A bare 0.25 mm fibre is pushed blind from behind through a small optical plug into its ferrule, and needs a smooth way there. Behind the ferrule's rear face, a brass holder has a 0.55 mm bore to 2.6, flaring to 0.9 at 3.0. After a gap a fixed plastic cap begins at 4.0, its passage 0.65 wide, 0.75 at 7.5 and 1.2 at 12.7; holder and ferrule retreat up to 1 mm toward it in use. The cap's front is slit to 7.6, the slit 1.0 wide at its mouth, so that two 0.3 barbs could spring inward on fitting; from then on they must not close far enough to let go. Epoxy later fixes the fibre. 800,000 a year.

One plain tube does three jobs. It leads the fibre: the 0.4 mm bore leaves 0.075 mm a side where the tube is not squeezed, and it bridges the gap between holder and cap. At 9 mm long it also covers the whole slit, where a fibre tip could otherwise stray, and runs 1.4 mm past its end.

It moves with the ferrule. At 0.6 mm outside it presses into the holder's 0.55 mm bore, helped in by the flare, and slides in the cap's 0.65 mm passage. PTFE suits both, being slippery and soft enough to press in. But the press narrows the tube's own bore: a 0.3 mm bore, with 0.15 mm walls, would leave 0.55 − 2 × 0.15 = 0.25 mm at best, and less as the walls thicken, so the 0.25 mm fibre would jam short of the ferrule. The bore is therefore 0.4 mm; even if the squeezed tube does not lengthen at all, √(0.55² − 0.6² + 0.4²) = 0.32 mm stays open.

Pushed in last, it also blocks the barbs. At the slit's mouth each half can close by (1.0 − 0.6) / 2 = 0.2 mm before it meets the tube, less than the 0.3 mm barb. Even if the 0.1 mm walls are then pinched flat onto the fibre, it closes by only (1.0 − 0.25 − 2 × 0.1) / 2 = 0.275 mm. The section is constant, so it is extruded and cut to length.

The part in FreeCAD (millimetres):

```python
"""Guide tube. x = 0 is the plug's nose; the ferrule's rear face is at x = -4.6, and backward is -X."""

import FreeCAD as App
import Part
from FreeCAD import Vector

FERRULE_L = 6.4
TIP_X = 1.8
SEAT_X = TIP_X - FERRULE_L
TUBE_D = 0.6
TUBE_BORE = 0.4  # about 0.32 stays open where the holder squeezes the tube
TUBE_L = 9

seat = Vector(SEAT_X, 0, 0)
backward = Vector(-1, 0, 0)

tube = Part.makeCylinder(TUBE_D / 2, TUBE_L, seat, backward).cut(
    Part.makeCylinder(TUBE_BORE / 2, TUBE_L, seat, backward)
)

result = tube
Part.show(result)
```
